- Lower half of a toy puppy's rump, which swings 13.6° each way about an upright axis at X 3 while the toy walks.
- Datum: X rearward, Y from the middle, Z from the floor.
- Upper shell: meets it at Z 53. Its four 4.6 mm bosses, with holes for 2.3 mm screws, reach down to Z 52 at X 12.5, Y ±14 and X 33.3, Y ±11.8.
- Yoke that drives the rump: a plate with its underside at Z 40.8 and two 2.5 mm holes at X 12.5, Y ±4.6. Its arm lies at Z 34.3.
- Pivot pin: 4.9 mm across, ends at Z 33.3.
- Cell: 8 × 20 × 32 mm, upright, front face at X 16.3, foot at Z 38.2, with a foam pad behind it.
- Hind legs: 10 mm square stubs at X 24.5, Z 53, necked to 7.6 mm at Y ±15.3 to 17.4.
- Loads: 70 N down on a leg; 0.45 N·m about the pivot.
- Its front turns inside a chest 41 mm wide, past two of the chest's screw columns, up to 7.5 mm across, at X -4, Y ±17.6. The gap at the waist must admit no 5 mm rod. 100,000 a year.

Everything drops in from above, so the shell is an open ABS tray with 1.6 mm walls, drawn upright.

The twist comes in through the yoke. Two bosses rise to Z 40.8 to carry its plate, 9.2 mm apart, so 0.45 N·m puts about 49 N across each screw if friction is left out. A boss under the pivot has a loose 5.3 mm socket round the pin's end; the yoke itself is the bearing.

Screw wells rise almost to the seam, with seats at Z 50.5. Short 8 mm screws then reach 6.5 mm into the upper bosses, and a 1 mm deep sleeve above each seat takes the boss's end and lines up the shells.

Ribs stand beside and behind the cell, and one below bears its foot at Z 38.2. Two more enter the necks of the leg stubs and hold them against a pull. The front is notched where the yoke's arm passes out.

The part in build123d (millimetres):

```python
"""Lower rump."""

import math
from bisect import bisect
from functools import cache
from itertools import accumulate
from build123d import *

WALL = 1.6  # all shells
SEAM = 53  # height of the body's seam, the shoulders and the hips
WAIST_X = 3  # upright waist axis
HIP_X = 24.5
RUMP = [(x, -w, w, low, high, (2.15, 2.3 if x < 10 else 2.5), SEAM) for x, w, low, high in (
    (-9, 9, 42, 70), (-5, 13.6, 36.3, 75.4), (-2, 16, 33.6, 76.9), (0.5, 17.4, 31.6, 77.7), (4, 18.6, 30.9, 78), (8, 18.6, 31, 77.7), (12, 18.8, 31.2, 77.2), (23, 21.8, 33, 76.2),
    (31, 20.8, 36, 73.8), (38, 15.8, 41.3, 68), (42, 8.5, 46.7, 61), (43.2, 4, 50, 56.5), (43.5, 1.5, 52, 54.3))]
RUMP_RIM = [(-3.6, 90), (-4.4, 68), (0.9, 65.3), (3.4, 61), (4.6, SEAM), (4.45, 43.5), (3.3, 40), (-1.2, 37.1), (-1, 20)]  # its front edge, notched round the chest's screws; the waist's gap opens to 4.3 and admits no 5 mm rod
PILOT = 1.8
CLEAR = 2.5
BOSS = 4.6
WELL = 5.2
WELL_WALL = 1.0
RUMP_SCREWS = [(x, way * y) for x, y in ((12.5, 14), (33.3, 11.8)) for way in (-1, 1)]
RUMP_SEAT = 50.5
STUB = 10
STUB_GROOVE = 7.6
STUB_RIB = 1.9
STUB_Y = 15.4
PAD_ROOM = 1.35
PIVOT = 5
PIVOT_FOOT = 33.3
YOKE_Z = 34.3
YOKE_STEP = 40.8
YOKE_SCREWS = [(12.5, way * 4.6) for way in (-1, 1)]
CELL, CELL_X, CELL_Z = (8, 20, 32), 16.3, 38.2  # thickness, width, length; front face and lower end


def section(x, y0, y1, z0, z1, above, below, mid, slope, side):
    """The outline across X at x. Both halves lean in from mid by slope, the draft; side keeps one of them."""
    y, half, edges = (y0 + y1) / 2, (y1 - y0) / 2, []
    for way, high, power in ((1, z1 - mid, above), (-1, z0 - mid, below)):
        if side == -way:
            edges.append(Edge.make_line((x, y0, mid), (x, y1, mid)))
            continue
        lean = min(slope * abs(high), 0.6 * half)
        turns = [k * math.pi / 200 for k in range(201)]
        rise = [abs(math.sin(t)) ** (2 / power) if 0 < k < 200 else 0 for k, t in enumerate(turns)]
        fine = [(y + (half - lean * r) * math.copysign(abs(math.cos(t)) ** (2 / power), math.cos(t)), mid + high * r) for t, r in zip(turns, rise)]
        run = [0, *accumulate(map(math.dist, fine, fine[1:]))]
        spots = [(bisect(run, s := run[-1] * k / 12) - 1, s) for k in range(1, 12)]
        points = [fine[0], *([a + (b - a) * (s - run[i]) / (run[i + 1] - run[i]) for a, b in zip(fine[i], fine[i + 1])] for i, s in spots), fine[-1]]
        ways = [Vector(0, -lean, end * high).normalized() * (run[-1] / 12) for end in (1, -1)]
        edges.append(Edge.make_spline([Vector(x, *p) for p in points], ways, parameters=list(range(13)), scale=False))
    return Wire(edges)


def even(rows, count, sizes=4):
    """Rows at even steps, on curves that pass through the given ones and never overshoot them."""
    steps = [math.hypot(b[0] - a[0], max(abs(v - u) for u, v in zip(a[1:1 + sizes], b[1:1 + sizes]))) for a, b in zip(rows, rows[1:])]
    rates = [[(v - u) / h for u, v in zip(a, b)] for a, b, h in zip(rows, rows[1:], steps)]
    slopes = [rates[0], *([2 * p * q / (p + q) if p * q > 0 else 0 for p, q in zip(a, b)] for a, b in zip(rates, rates[1:])), rates[-1]]
    out = []
    for i in range(count):
        s, k = i * sum(steps) / (count - 1), 0
        while k < len(steps) - 1 and s > steps[k]:
            s, k = s - steps[k], k + 1
        t, h = s / steps[k], steps[k]
        out.append([(1 + 2 * t) * (1 - t) ** 2 * a + t * (1 - t) ** 2 * h * p + t * t * (3 - 2 * t) * b + t * t * (t - 1) * h * q
                    for a, b, p, q in zip(rows[k], rows[k + 1], slopes[k], slopes[k + 1])])
    return out


def laid(rows, wall=0, count=20):
    """The rows of the outside, or of what lies a wall's thickness inside it."""
    rows = [(*r[:5], *(r[5] if isinstance(r[5], tuple) else (r[5], r[5])), r[6]) for r in rows]
    if wall:
        fine, inner = even(rows, 400), []
        first, last = fine[0][0], fine[-1][0]
        for r in fine[::7]:
            x = first + wall + (r[0] - first) * (1 - 2 * wall / (last - first))
            near = [(q, math.sqrt(max(wall ** 2 - (q[0] - x) ** 2, 0))) for q in fine if abs(q[0] - x) <= wall + 1e-9]
            here = min(fine, key=lambda q: abs(q[0] - x))
            y0, z0 = (max(q[i] + d for q, d in near) for i in (1, 3))
            y1, z1 = (min(q[i] - d for q, d in near) for i in (2, 4))
            if min(y1 - y0, 2 * (z1 - here[7]), 2 * (here[7] - z0)) > 1:
                inner.append((x, y0, y1, z0, z1, *here[5:]))
        rows = inner
    return even(rows, count)


def body(rows, wall=0, side=0, at=Plane.XY, count=20, draft=1.5):
    """A smooth solid through rows. With wall: the room inside it. side 1 or -1: what lies above or below the widest line."""
    rows = laid(rows, wall, count)
    near = [(rows[max(k - 1, 0)], rows[min(k + 1, len(rows) - 1)]) for k in range(len(rows))]
    rows = [(*r[:7], r[7] - side * bool(wall) * (0.4 + 0.5 * abs(b[7] - a[7]) / (b[0] - a[0]))) for r, (a, b) in zip(rows, near)]
    steep = [min(math.hypot(1, max(abs(b[1] - a[1]), abs(b[2] - a[2])) / (b[0] - a[0])), 4) for a, b in near]
    return Solid.make_loft([at * section(*r, math.tan(math.radians(draft)) * s, side) for r, s in zip(rows, steep)])


def spot(axis, p, level):
    """The point at p across an axis, and at level along it."""
    return Vector(*{"x": (level, *p), "y": (p[0], level, p[1]), "z": (*p, level)}[axis])


def peg(axis, p, start, end, d, draft=0.6):
    """A round post or hole along an axis: d across at start, and wider by its draft toward end."""
    way = spot(axis, p, end) - spot(axis, p, start)
    plane = Plane(spot(axis, p, start), z_dir=way)
    if not draft:
        return Solid.make_cylinder(d / 2, way.length, plane)
    return Solid.make_cone(d / 2, d / 2 + way.length * math.tan(math.radians(draft)), way.length, plane)


def pilot(axis, p, floor, mouth):
    """The drafted hole for a thread-forming screw."""
    return peg(axis, p, floor, mouth, PILOT + 0.1 - 0.02 * abs(mouth - floor), 0.57)


def slab(axis, corners, start, end, draft=0.0, round=0.0):
    """A polygon drawn along an axis: true to size at start, and narrower by its draft toward end."""
    wire = Wire.make_polygon([spot(axis, p, start) for p in corners])
    return drawn(wire.fillet_2d(round, wire.vertices()) if round else wire, spot(axis, (0, 0), end - start), draft)


def drawn(wire, way, draft):
    face = Face(wire)
    if face.normal_at().dot(way) < 0:
        face = Face(Wire([e.reversed() for e in wire.order_edges()[::-1]]))
    face = face if face.normal_at().dot(way) > 0 else -face
    return Solid.extrude_taper(face, way, draft) if draft else Solid.extrude(face, way)


def box(a0, a1, b0, b1):
    return [(a0, b0), (a1, b0), (a1, b1), (a0, b1)]


def clipped(shapes, by):
    """What lies of each shape inside another."""
    return [s for shape in shapes for s in (shape & by).solids()]


def screw_well(axis, p, seat, way, far):
    """A well that reaches a screw's seat from outside (way): its wall with the floor, and what is cored out of it."""
    floor = seat - way * 1.5
    return peg(axis, p, floor, far, WELL + 2 * WELL_WALL, 0.8), [peg(axis, p, seat, far + way, WELL), peg(axis, p, floor - way, seat + way, CLEAR, 0)]


def stub_seat(x, way, side):
    """The rib that grips a leg's stub in one shell, tied to the wall by two cheeks, and the notches in rib and wall."""
    y0, y1 = sorted((way * STUB_Y, way * (STUB_Y + STUB_RIB)))
    out0, out1 = sorted((way * (STUB_Y + STUB_RIB + 0.35), way * 30))
    half = STUB / 2 + 0.3
    rib = slab("z", box(x - half - 1.25, x + half + 1.25, *sorted((way * (STUB_Y - 0.2), way * 30))), SEAM + side * 26, SEAM + side * 0.2, 0.55)
    rib -= slab("z", box(x - half, x + half, *sorted((way * (STUB_Y + STUB_RIB - 0.05), way * 32))), SEAM, SEAM + side * 27, 0.55)
    notch = lambda w, a, b: slab("y", [(x - w - 0.08, SEAM - side), (x + w + 0.08, SEAM - side), (x + w, SEAM + side * (STUB / 2 + 0.05)), (x - w, SEAM + side * (STUB / 2 + 0.05))], a, b)
    return rib, [notch(STUB_GROOVE / 2 + 0.04, y0 - 1, y1 + 1), notch(STUB / 2 + 0.05, out0, out1)]


def before_rump():
    return slab("y", [*RUMP_RIM, (-60, 20), (-60, 90)], -40, 40)


def cell_ribs(side):
    """Ribs of the cell's bay in one shell; the upper one also has one in front, beside the leads, and one on top."""
    t, w, length = CELL
    far, end = SEAM + side * 26, SEAM + side * 6
    ribs = [box(CELL_X + t + PAD_ROOM - 0.15, CELL_X + t + 2.7, -w / 2 + 3, w / 2 - 3), *(box(CELL_X + 1, CELL_X + t + 0.5, y - 0.75, y + 0.75) for y in (-w / 2 - 0.85, w / 2 + 0.85))]
    ribs = [slab("z", rib, far, end, 0.6) for rib in ribs]
    if side > 0:
        ribs += [slab("z", box(CELL_X - 1.5, CELL_X + 0.05, -2.5, w / 2 - 3), far, end, 0.6), slab("z", box(CELL_X - 1, CELL_X + t + 2, -0.6, 0.6), far, CELL_Z + length + 0.3, 0.6)]
    return ribs


def yoke_notch():
    return slab("z", box(-6, WAIST_X - 1.6, -5.8, 5.8), 50, YOKE_Z, 0.6)


def rump_wells():
    return [screw_well("z", p, RUMP_SEAT, -1, 28) for p in RUMP_SCREWS]


@cache
def make_lower_rump():
    seats = [stub_seat(HIP_X, way, -1) for way in (-1, 1)]
    inside = [*(wall for wall, _ in rump_wells()), *(peg("z", p, SEAM - 0.05, RUMP_SEAT + 1.3, WELL + 2 * WELL_WALL - 0.3) for p in RUMP_SCREWS), *(rib for rib, _ in seats), *cell_ribs(-1),
              *(peg("z", p, YOKE_STEP, 28, BOSS) for p in YOKE_SCREWS), peg("z", (WAIST_X, 0), YOKE_Z, 28, PIVOT + 3), slab("z", box(CELL_X + 0.2, CELL_X + CELL[0] + 2, -0.6, 0.6), 30, CELL_Z, 0.6)]
    with BuildPart() as shell:
        add(body(RUMP, side=-1))
        add(body(RUMP, WALL, -1), mode=Mode.SUBTRACT)
        add(clipped(inside, body(RUMP, WALL / 2)))
        add([before_rump(), *(cut for _, cuts in rump_wells() for cut in cuts), *(peg("z", p, RUMP_SEAT + 1.5, SEAM + 1, BOSS + 0.15) for p in RUMP_SCREWS),
             *(pilot("z", p, 33.8, YOKE_STEP + 0.5) for p in YOKE_SCREWS), yoke_notch(), peg("z", (WAIST_X, 0), PIVOT_FOOT - 0.4, YOKE_Z + 1, PIVOT + 0.3)], mode=Mode.SUBTRACT)
        add([cut for _, cuts in seats for cut in cuts], mode=Mode.SUBTRACT)
    return shell.part


result = make_lower_rump()
```
